Four of these carry a motor's three phases and earth from the internal leads to the cable plug. Lengths are from the rear face of the insulating floor against which the pin bears.

- Floor: 4 mm thick, 2.5 mm at the earth pin, hole Ø4.7.
- Plug contact: for a Ø4.5 pin whose tip stands 18 mm ahead of the datum.
- Behind the floor, a space of Ø8.6 x 2.2 mm is free. A carrier then closes in and keeps the pin from moving back.
- The pin's rear is laid sideways into a 6.3 mm wide slot in that carrier, already joined to its lead.
- Lead: 10 mm² stranded copper, Ø5.5 over its insulation.
- 32 A steady, 145 A for short peaks, at up to 100 °C.
- Must be plugged and unplugged many times, and taken out without cutting the lead.

8,000 a year.

A round contact in this number is a lathe part. Free-cutting brass C360 turns quickly, and silver plating keeps the contact resistance low.

- The pin is Ø4.5, or 15.9 mm², and carries 32 A at 2 A/mm². Its tip is rounded to 2 mm to find the plug's contact.
- A collar of Ø8 x 2 mm bears on the floor. The carrier traps it from behind, so nothing is glued and the pin can be taken out again.
- The barrel behind is Ø6.2, which drops into the 6.3 mm slot. Its Ø4.6 x 8 mm cup takes the 10 mm² strands and leaves a 0.8 mm wall to crimp; C360 cracks easily when cold, so the crimp is to be tested. The barrel's own section is 13.6 mm², the smallest in the pin, at 2.4 A/mm².
- Overall length is 29 mm: 18 mm ahead of the datum, 11 mm behind.

CAD program (FreeCAD, mm):

```python
"""Power pin, along Z from its tip (Z = 3) to the rear. The floor's rear face, the datum, is at Z = 21."""

import math
import FreeCAD as App
import Part
from FreeCAD import Vector

PIN_TIP = 3
PIN_D, PIN_COLLAR, PIN_SHANK_D, PIN_L, PIN_CUP = 4.5, (8, 2), 6.2, 29, (4.6, 8)
PIN_SEAT = 21
PIN_TIP_R = 2

PIN_END = PIN_TIP + PIN_L


def pin_section():
    """Half the section of the pin, from the tip to the crimp barrel's end: corners (r, z)."""
    pin, collar, shank, back = PIN_D / 2, PIN_COLLAR[0] / 2, PIN_SHANK_D / 2, PIN_SEAT + PIN_COLLAR[1]
    r, z = pin - PIN_TIP_R, PIN_TIP + PIN_TIP_R  # centre of the tip's rounding
    reach = PIN_TIP_R * math.sqrt(0.5)
    tip = Part.Arc(Vector(r, 0, PIN_TIP), Vector(r + reach, 0, z - reach), Vector(pin, 0, z)).toShape()
    corners = [(pin, z), (pin, PIN_SEAT), (collar, PIN_SEAT), (collar, back), (shank, back),
               (shank, PIN_END - 0.3), (shank - 0.3, PIN_END), (0, PIN_END), (0, PIN_TIP), (r, PIN_TIP)]
    sides = Part.makePolygon([Vector(u, 0, v) for u, v in corners])
    return Part.Face(Part.Wire([tip] + sides.Edges))


pin = pin_section().revolve(Vector(0, 0, 0), Vector(0, 0, 1), 360)
cup = Part.makeCylinder(PIN_CUP[0] / 2, PIN_CUP[1], Vector(0, 0, PIN_END - PIN_CUP[1]))

result = pin.cut(cup)
Part.show(result)
```
